An air cylinder brakes its piston by shutting the main exhaust near the end of the stroke. This part stands on the end cover's inner face, carries the main air flow, and is what the piston's lip seal closes on. We need 6,000 a year.

- Cover: a 4.5 mm hole, 6.3 mm deep from the inner face, with a 3 mm airway behind it. The joint must not leak.
- Lip seal: 4.6 mm free diameter, made to run on 5 mm. It must slide on without being cut.
- Piston: a blind hollow around the seal's axis, 6.4 mm wide at the mouth, 6.0 mm at the bottom and 23 mm deep. The piston's face may land on the cover, and the part must neither take that blow nor be shut off by it.
- Use as much of that depth for braking as you can.
- Dry air at up to 8 bar, tested at 12.

Air has to pass through the part while a seal slides along its outside, so it is a tube: 5 mm outside for the lip, 3 mm inside to match the airway. It is turned from aluminium 6061-T6 tube, which leaves only the ends and the shank to cut.

The shank is 4.46 mm across and 6 mm long. That leaves 0.02 mm a side in the 4.5 mm hole for retaining compound, which both holds and seals. The step up to 5 mm rests on the cover's face and sets the depth. A small chamfer leads the shank in.

From that shoulder the ring stands out 22 mm. In a 23 mm hollow this leaves 1 mm at the bottom when the piston lands, so the ring takes no blow and its mouth stays open. The last 2 mm taper to 4 mm, below the lip's free 4.6 mm, so the seal rides up a slope instead of meeting an edge.

The part in CadQuery (millimetres):

```python
"""Cushion ring. Z = 0 is the shank's end inside the cover; the cover's inner face is at z = -6, and the ring stands out from it toward -Z."""

import cadquery as cq

AIRWAY_D = 3
CUSHION_D, CUSHION_L, CUSHION_SEAT_D, CUSHION_SEAT, BOND_GAP = 5, 22, 4.5, 6, 0.02
CUSHION_SHANK_R = CUSHION_SEAT_D / 2 - BOND_GAP
CUSHION_OUTLINE = [(CUSHION_SHANK_R - 0.2, 0), (CUSHION_SHANK_R, -0.4), (CUSHION_SHANK_R, -CUSHION_SEAT), (CUSHION_D / 2, -CUSHION_SEAT),
                   (CUSHION_D / 2, 2 - CUSHION_L - CUSHION_SEAT), (2, -CUSHION_L - CUSHION_SEAT)]
outline = [*CUSHION_OUTLINE, (AIRWAY_D / 2, -CUSHION_L - CUSHION_SEAT), (AIRWAY_D / 2, 0)]

result = cq.Workplane("XZ").polyline(outline).close().revolve(360, (0, 0, 0), (0, 1, 0))
```
